A camera cable with a soft rubber sheath, 8 mm in diameter, runs along the outside of a robot arm and is held at three joints. As the joints turn, it must slide lengthwise through its holders so that the slack goes where it is needed, but it must not jump out. It is pressed in and pulled out by hand, with its plugs left on. Each holder stands on a flat painted plastic strip at least 23 mm wide, which may not be drilled because it keeps rain out. The cable pulls with less than 10 N. 300 holders a year.

The cable has to snap in sideways and then run loose, which asks for a springy open ring. I print it in PA12 powder, which bends without cracking.

The ring is 8 mm long with a 10 mm bore, so the 8 mm cable has 2 mm of play and slides. Its mouth is 7.2 mm wide: the sheath gives by 0.8 mm on the way in, and the cable does not fall out by itself. Above the neck the mouth flares and guides the cable in. The ring's wall is 2 mm. Square edges at the ends of the bore would chafe the soft sheath where the sliding cable bends away from the ring, so both ends are rounded by 0.8 mm. The foot's face lies 1 mm below the bore, and a round of 1 mm would already reach it.

The foot is a disc 20 mm across and 2 mm thick, which fits on the 23 mm strip. It is glued, as no hole is allowed. Its 314 mm² carry 10 N at 0.03 MPa; the cable runs 8 mm above the strip, and that lever adds a pull of 0.10 MPa at the disc's edge, which is still little for glue and paint.

The part in CadQuery (millimetres):

```python
"""Cable clip. The outside cable snaps in and can slide, so that its slack goes where a joint needs it."""

import cadquery as cq

clip_z = 8

# y across, z up, depth along x
END = cq.Workplane("YZ", origin=(0, 0, clip_z))

base = cq.Workplane("XY").circle(10).extrude(2)
boss = END.circle(7).extrude(4, both=True)
bore = END.circle(5).extrude(4, both=True)
mouth = (
    END.polyline([(-3.6, 0), (3.6, 0), (3.6, 4), (5, 8), (-5, 8), (-3.6, 4)])
    .close()
    .extrude(5, both=True)
)

result = (
    base.union(boss)
    .cut(bore)
    .edges("%CIRCLE")
    .edges(cq.selectors.RadiusNthSelector(0))
    .fillet(0.8)  # both ends of the bore, where the sheath slides and bends
    .cut(mouth)
)
```
